Wires for a robot's wrist run through the middle of a greased reducer, and a fixed tube has to keep the two apart. It is held in an aluminium gear case by a 19 mm bore, 9.5 mm long from the case's rear face, which is the datum. In front of that bore is a room 30 mm wide, up to 11 mm, where a bearing begins. From there on, the reducer's hollow parts turn round the tube at up to 3,200 rpm; their bore is 21 mm. A lip seal for a 19 mm shaft sits from 66 to 73 mm and turns on the tube at 64 rpm. Inside lie six screened pairs, 2.3 mm thick, and twelve single cores, which twist by ±185°. The tube goes in from the front. One per robot, 100 robots a year.

The seal needs a smooth, round steel surface and the wires need all the room they can get. I turn the tube from C45 bar, 19 mm outside and 16 mm inside. Turning leaves a fine spiral that carries grease past a lip, so where the seal runs the tube is then ground without side feed, to Ra 0.2 to 0.8 µm. That leaves 1 mm all round to the spinning reducer parts, and the wires fill only about a fifth of the bore, so they can lie loose and twist one by one.

The rear 9.5 mm is 0.04 mm over size and is pressed into the case. A collar 23 mm across and 1 mm thick stops it at the right depth. It ends at 10.5 mm, half a millimetre short of the bearing. The tube is 78 mm long, so it ends 5 mm past the seal and the lip never runs near the edge. The rear mouth of the bore is opened out so that it doesn't cut the wires. The front edge is chamfered for the lip, 1 mm deep and 3 mm long, from 19 mm across at 75 mm, still 2 mm past the seal, to 17 mm at the end. A lip for a 19 mm shaft needs a start of about 17 mm: a chamfer only 0.3 mm deep would start at 18.4 mm, and the lip could catch on the edge and fold over. The front mouth of the bore therefore stays at 16 mm, and both edges of the 0.5 mm rim that is left are rounded to 0.2 mm for the lip and the wires. The press pushes on the collar, through a loose brass tube, and not on this thin rim.

CAD program (build123d, mm):

```python
"""A4 sleeve."""

from build123d import *

A4_SLEEVE_GRIP = 9.5
A4_SLEEVE_D, A4_SLEEVE_BORE, A4_SLEEVE_LENGTH = 19, 16, 78


def turned(*points):
    """A solid of revolution about Z, from the corners (r, z) of its section."""
    return Solid.revolve(Face(Wire.make_polygon([(r, 0, z) for r, z in points])), 360, Axis.Z)


A4_SLEEVE_OUTSIDE = ((A4_SLEEVE_D / 2 - 0.3, 0), (A4_SLEEVE_D / 2 + 0.02, 1), (A4_SLEEVE_D / 2 + 0.02, A4_SLEEVE_GRIP), (11.5, A4_SLEEVE_GRIP), (11.5, A4_SLEEVE_GRIP + 1),
                     (A4_SLEEVE_D / 2, A4_SLEEVE_GRIP + 1), (A4_SLEEVE_D / 2, A4_SLEEVE_LENGTH - 3), (A4_SLEEVE_D / 2 - 1, A4_SLEEVE_LENGTH))  # ends in a lead-in for the seal's lip
A4_SLEEVE_INSIDE = ((A4_SLEEVE_BORE / 2 + 0.6, 0), (A4_SLEEVE_BORE / 2, 1.5), (A4_SLEEVE_BORE / 2, A4_SLEEVE_LENGTH))

with BuildPart() as sleeve:
    add(turned(*A4_SLEEVE_OUTSIDE, *reversed(A4_SLEEVE_INSIDE)))
    fillet(sleeve.edges().filter_by(GeomType.CIRCLE).group_by(Axis.Z)[-1], 0.2)  # front rim, for the lip and the wires

result = sleeve.part
```
